- Wipes the floor behind the suction slot of a disc-shaped robot. The owner peels it off to wash it.
- Datum: the robot's axis, x to the rear; heights from the floor.
- It hangs on two patches of hook tape, 30 long and 25 wide, centred at x -15.5, y ±62.5. Their faces look down, are 5.3 above the floor at the rear edge (x -0.5), and rise forward at 2.5°.
- In front, a scraper stands at x -35. Behind, two wheels begin at x 47 by y ±68. A battery hatch starts at y 82.6.
- The pad must touch the floor, yet push up with less than 0.5 N, or the drive wheels lose their grip.
- Dry or damp use on hard floors.
- Once cut, its edge is overlocked against fraying. The thread adds 0.3 to each face and to the outline, and reaches 4 inward.
- 200,000 a year, plus spares.

Under 0.5 N rules out anything that presses the pad down. So only its front is held, and the rest hangs limp. With microfibre 4 mm thick, the held part clears the floor by 5.3 - 4 = 1.3 mm at the patches' rear edge, and by more further forward. Under the thread at the sides, 1.0 mm is left there. The free 47 mm behind follows the 2.5° slope and would end 0.75 below the floor, and its thread 1.05. The floor bends it back, and it wipes with little more than its own weight. I expect 0.1 N dry and 0.3 N damp, to be tested.

The plan is 77 x 154, from x -30.5 to 46.5, and the thread ends at 46.8. That covers both patches, stays clear of the scraper and just misses the wheels. It leaves the hatch free to open.

The pile faces down, and a loop back meets the hooks. The thread covers the loops over the front 4 mm and the outer 2 mm of each patch, which leaves 26 x 23 to hold. It is a plain rectangle with 2 mm corners, cut by a rule die and then overlocked.

The part in CadQuery (millimetres):

```python
"""Mop pad, drawn flat before its edge is overlocked. The origin is the middle of its underside, the pile's face,
which sits 8 behind the robot's axis; x is to the rear and z up."""

import cadquery as cq

PAD_L = 77
PAD_W = 154
PAD_T = 4

result = cq.Workplane("XY").rect(PAD_L, PAD_W).extrude(PAD_T).edges("|Z").fillet(2)
```
